Thin formed skins flutter and dent unless they are tied together. In each wing of a drone one such tie runs spanwise behind the leading edge, between two ribs.

Lengths are outward from the aircraft's middle, heights from the chord plane.
- Ribs: faces at 437 and 657 mm, both bonded to the skins.
- Skins: ASA, about 1 mm thick. At the tie's line, 36 mm ahead of the spar, their inner faces are at 17.1 and -8.0 at the inner rib, and at 12.7 and -6.7 at the outer one, nearly straight between.
- Load: about 10 N of air load along its length, pulling or pressing.
- Temperature: -10 to 40 °C, with no distortion of the skins. The wing is bonded at 30 °C.
- One in each wing, 400 a year; every gram counts.

The outline follows from the skins and ribs; what I choose is the material, the thickness, the room for glue and the gap at each end.

Laminate would be stiffer, but over 219 mm and the 40 °C from bonding down to the coldest day it would move about 0.6 mm less than the skins, and they would pucker along the bond. So the web is ASA too and grows with them. The load is small, 10 N spread over 219 mm, and a sheet 1.2 mm thick carries it standing on edge while still giving the adhesive an edge to hold.

It tapers from about 24.7 to 18.8 mm in height. That leaves at least about 0.2 mm for adhesive at each skin, so it never pushes the surface out. The upper skin rises to the rear over the web's square edge, so there the gap opens to 0.4 mm at the inner rib and 0.5 mm at the outer one, and the adhesive must fill it. It is 219 mm long and ends 0.5 mm short of each rib. At 220 mm, exactly the space between the ribs, nothing would be left for the tolerances of the cut and of the ribs' places, and it might jam or bow. A flat tapered strip is quickly routed from sheet, and the same piece serves both wings.

The model, in CadQuery:

```python
"""Inner nose web."""

import math
import cadquery as cq

SIDES = (-1, 1)  # toward the web's front and rear face
PLATE = 2
WEB_DEPTH, SEAT_DEPTH = 1.3, 1.21  # bonded pieces lie so far under the skin, and closer where they seat
CAMBER, EDGE = 0.03, 1.8  # camber / chord, and the thickness of the trailing edge
ROOT_Y, PANEL_Y = 106, 1040  # the tip beyond PANEL_Y is a bonded piece
PANEL = [(ROOT_Y, -98, 146, 0.14), (PANEL_Y, -32, 138, 0.125)]  # y, leading edge, trailing edge, thickness / chord
NOSE_WEB_X = -36
SKIN_WEB = 1.2
END_GAP = 0.5  # to the rib at each end, for the tolerances of the cut and of the ribs' places
AILERON = (661, PANEL_Y - 2)
AILERON_RIB_Y = AILERON[0] - 2 - PLATE
BOOM_Y = 420
STUB_WIDTH = 30
STUB_RIB_Y = BOOM_Y + STUB_WIDTH / 2


def steps(a, b, count):
    return [a + (b - a) * k / (count - 1) for k in range(count)]


def foil(s, chord, thick, camber, edge):
    """Upper and lower height of a four-digit aerofoil at the fraction s of its chord."""
    half = 5 * (thick - 0.3 * edge) * (0.2969 * math.sqrt(s) - 0.126 * s - 0.3516 * s ** 2 + 0.2843 * s ** 3 - 0.1036 * s ** 4) + edge * s / 2
    line = camber * chord * ((0.8 * s - s * s) / 0.16 if s < 0.4 else (0.2 + 0.8 * s - s * s) / 0.36)
    return line + half, line - half


def wing_row(y):
    """Leading edge, trailing edge and thickness of the panel at y; it is ruled between its ends."""
    root, tip = ((r[1], r[2], (r[2] - r[1]) * r[3]) for r in PANEL)
    return [a + (b - a) * (y - ROOT_Y) / (PANEL_Y - ROOT_Y) for a, b in zip(root, tip)]


def wing_heights(x, y):
    """Upper and lower face of the panel at (x, y)."""
    front, rear, thick = wing_row(y)
    return foil((x - front) / (rear - front), rear - front, thick, CAMBER, EDGE)


def web(span, edges, thick=PLATE):
    """A spanwise plate between the heights edges(y), drawn as (y, z)."""
    ys = steps(*span, 6)
    lower = [(y, edges(y)[1] + 0.04) for y in ys]
    upper = [(y, edges(y)[0] - 0.04) for y in ys]
    return (
        cq.Workplane("XY")
        .spline(lower)
        .lineTo(*upper[-1])
        .spline(upper[::-1])
        .close()
        .extrude(thick)
    )


x = NOSE_WEB_X
span = STUB_RIB_Y + PLATE + END_GAP, AILERON_RIB_Y - END_GAP

depths = SEAT_DEPTH, WEB_DEPTH


def edges(y):
    faces = list(zip(*(wing_heights(x + a * SKIN_WEB / 2, y) for a in SIDES)))
    upper, lower = ((depth - 0.04) * math.hypot(1, (b - a) / SKIN_WEB) for depth, (a, b) in zip(depths, faces))
    return min(faces[0]) - upper, max(faces[1]) + lower


result = web(span, edges, thick=SKIN_WEB)
```
